Wanted: the wheel over which a lifting chain turns through 180° in the mast. There are six in each truck, so 1,200 a year.

All sizes are from the wheel's axis and mid-plane. The chain is a BL 644 leaf chain, pitch 19.05 mm, 30 wide and 18 high; its middle must run at 65 mm radius. The wheel turns on a sealed roller bearing, 40 × 68 × 38, whose outer ring is 37 mm wide. At two places steel cheeks stand 39 mm apart on either side; at the other four a single cheek lies 19 mm from the mid-plane. At some places a retaining bar passes 77 mm from the axis.

Each strand pulls up to 26 kN when the relief valve opens, at about 45 turns a minute. The chain must not climb out when it goes slack.

A leaf chain has no teeth to mesh with, so the wheel is a plain turned ring with two flanges. The tread is 112 mm in diameter: 130 for the chain's middle less its 18 mm height. That is 5.9 pitches, so the links fold gently.

The groove is 31 mm wide for the 30 mm chain, between flanges 3 mm thick. The whole is 37 mm wide and keeps at least 0.5 mm from any cheek. The flanges rise to 144 mm diameter, 16 mm up the chain's side, and still pass 5 mm under the retaining bar.

The chain touches the tread only with the edges of its plates, four of 3.3 mm to each pitch. A pitch presses with 26,000 × 19.05 / 65 = 7,600 N, or 580 N per mm of edge, and even a straight edge on the 56 mm radius then makes 0.418 × √(580 × 210,000 / 56) = 620 MPa. Soft C45 bears only about 500 MPa for long, so the tread must be induction-hardened to 50–55 HRC, 2 mm deep, before the bore is finished to size. The bore is 0.04 mm under the bearing's 68 mm and holds the outer ring by its press fit. The 22 mm wall keeps the ring round. Rim and bore are chamfered by 1 mm at both faces.

The model, in FreeCAD:

```python
"""Chain sheave."""

import FreeCAD as App
import Part
from FreeCAD import Vector

PRESS = 0.04
SHEAVE_R = 65
SHEAVE_RIM = 72
SHEAVE_W = 38
SHEAVE_BORE = 68
CHAIN_H = 18


def turned(*profile):
    """A revolve about z through (diameter, height) points."""
    points = [Vector(d / 2, 0, z) for d, z in profile]
    face = Part.Face(Part.makePolygon(points + points[:1]))
    return face.revolve(Vector(0, 0, 0), Vector(0, 0, 1), 360)


inside = SHEAVE_BORE - PRESS
tread = 2 * SHEAVE_R - CHAIN_H
width = SHEAVE_W - 1
flange = 3

rim, h = 2 * SHEAVE_RIM, width / 2
wheel = turned(
    (inside + 2, -h), (rim - 2, -h), (rim, 1 - h), (rim, flange - h),
    (tread, flange - h), (tread, h - flange), (rim, h - flange), (rim, h - 1),
    (rim - 2, h), (inside + 2, h), (inside, h - 1), (inside, 1 - h),
)

result = wheel
Part.show(result)
```
